In a robot's shoulder a hollow motor drives a grease-filled strain wave reducer. This part joins the two and keeps them on one axis.

Heights are from the motor's flange face, toward the reducer.
- Motor: flange Ø124 with four holes for M5 on Ø114, at 45°; pilot Ø83.99 h6, rising to 4; an O-ring of 90 mm bore and 1.5 mm cord in the flange face.
- Reducer: flat face Ø170 at height 10, with a recess Ø136.4, 5.2 deep. Twelve M6 screws on Ø158, the first at 15°, come from the motor's side and pass through into a ring beyond. The reducer's own O-ring, 142 bore, seals on this part.
- All of it stands in a bore of Ø170.04.
- Loads: 12 N·m of motor torque at peak; 370 N of thrust either way.
- The wave generator sits rigidly on the motor's shaft, so centring matters most. No grease may leak.
- 400 a year.

The brief is about centring and sealing; 12 N·m and 370 N are small for a plate of this size. Aluminium 6061-T6 is enough, and the part is turned from tube because its middle is open.

The bore, Ø84 H6, takes the motor's pilot. On the other side a spigot of Ø136.39, 4 mm high, enters the reducer's recess with 0.01 mm of play. Bore and spigot share one axis and can be turned in one holding. The outside is Ø169, which stays clear of the surrounding bore, so that only the pilots do the centring.

The plate is 10 mm thick, and 14 within the spigot. Twelve 6.6 mm holes let the M6 screws through. The four M5 threads for the motor lie where the part is 14 thick. They are 7.2 mm deep in holes of 9.6, which leaves a 4.4 mm floor, so no grease can creep out along a screw. Both flat faces are left plain for the O-rings.

CAD program (CadQuery, mm):

```python
"""J1 motor adapter."""

import cadquery as cq

PITCH = {3: 0.5, 4: 0.7, 5: 0.8, 6: 1, 8: 1.25, 10: 1.5, 12: 1.75}
CLEAR = {3: 3.4, 4: 4.5, 5: 5.5, 6: 6.6, 8: 9, 10: 11}
TAP_DRILL = {3: 2.5, 4: 3.3, 5: 4.2, 6: 5, 8: 6.8, 10: 8.5, 12: 10.2}
RUN_OUT = 3  # pitches of drilled hole under a thread
LEAD_IN = 0.5
CLOSE_PLAY = 0.01  # least play of each pilot between a motor's shaft and its reducer (g6 in H6, gauged), so that the wave generator runs true

J1 = dict(outer=170, spline=135, gap=10, screw=6, outer_pcd=158)
OUTER_SCREWS = (12, 15)
HUB_PILOT = 4
MOTOR_PILOT = (84, 4)
MOTOR_SCREWS = (114, 4, 45)
ADAPTER_TAP = 7.2

flange = (
    cq.Workplane("XY")
    .circle((J1["outer"] - 1) / 2)
    .extrude(J1["gap"])
    .faces("<Z").edges().chamfer(1)
    .faces(">Z").edges().chamfer(0.5)
)

pilot = (
    cq.Workplane("XY")
    .circle((J1["spline"] + 1.4 - CLOSE_PLAY) / 2)
    .extrude(J1["gap"] + HUB_PILOT)
    .faces(">Z").edges().chamfer(LEAD_IN)
)

adapter = (
    flange.union(pilot)
    .faces(">Z").workplane(origin=(0, 0, 0))
    .hole(MOTOR_PILOT[0])
    .edges(cq.selectors.RadiusNthSelector(0)).chamfer(LEAD_IN)
)

# Outer screws
count, start = OUTER_SCREWS
adapter = (
    adapter.faces(">Z").workplane(origin=(0, 0, 0))
    .polarArray(J1["outer_pcd"] / 2, start, 360, count)
    .hole(CLEAR[J1["screw"]])
)

# Motor screws, tapped from below
pcd, count, start = MOTOR_SCREWS
adapter = (
    adapter.faces("<Z").workplane(origin=(0, 0, 0))
    .polarArray(pcd / 2, start, 360, count)
    .cboreHole(TAP_DRILL[5], 5, ADAPTER_TAP, depth=ADAPTER_TAP + RUN_OUT * PITCH[5])
)

result = adapter
```
